We need the lower half of a small air filter that keeps liquid and germs out of a pipette controller. Take the membrane's underside as z = 0.

The PTFE membrane is 25 mm across and 0.15 mm thick, and is heat-sealed all round. The PP lid's plug is 25.8 mm in diameter, with a lead-in of 25.3 mm, and ends 0.12 mm above z = 0; its rim lands at z = 0.8. Below, a silicone sleeve of 15 mm outside and 5.8 mm bore ends at z = -2. It grips this part and pushes up with as much as 25 N, which the lid's rim takes. A valve in the sleeve rises to z = -12.1. A Luer syringe must fit from below for rinsing.

The surrounding bore is 30 mm. Expect steam at 121 °C and 30,000 pieces a year.

Medical PP takes the steam, welds to the lid and moulds cheaply. The piece is injection moulded and gated at its rim.

A 1.4 mm wide land carries the membrane's edge for the heat seal. Inside it the floor drops by 0.8 mm so that air spreads over the disc, and eight radial ribs support the membrane, their tops 0.1 mm below it. The recess is 25.4 mm in diameter, so the lid's plug interferes by 0.2 mm a side and melts into a ring-shaped shear joint.

The spigot is 6.6 mm at its root and 6.4 mm at its end, which stretches the sleeve by 0.6 to 0.8 mm. It stops at z = -11.5, clear of the valve. Its bore is a female Luer: 4.29 mm at the mouth, with 6% taper.

The floor is 1.2 mm thick. It carries the push from the sleeve out to the rim, so its bending under 25 N is to be tested.

The model, in CadQuery:

```python
"""Filter base."""

import cadquery as cq

FILTER_R = 14.2
DISC_D = 25
SPOUT_D = 6.6
LUER_MOUTH = 4.29
LUER_TAPER = 0.06

end, seat = -11.5, DISC_D / 2 + 0.2

profile = [
    (LUER_MOUTH / 2, end),
    (SPOUT_D / 2 - 0.1, end),
    (SPOUT_D / 2, -2),
    (FILTER_R, -2),
    (FILTER_R, 0.8),
    (seat, 0.8),
    (seat, 0),
    (seat - 1.4, 0),
    (seat - 1.4, -0.8),
    ((LUER_MOUTH - LUER_TAPER * (-0.8 - end)) / 2, -0.8),
]
half = cq.Workplane("XZ").polyline(profile).close().revolve(360, (0, 0), (0, 1))

ribs = (  # ribs carry the membrane
    cq.Workplane("XY", origin=(0, 0, -0.9))
    .polarArray(7.5, 0, 360, 8)
    .rect(8.4, 0.8)
    .extrude(0.8)
)

result = half.union(ribs)
```
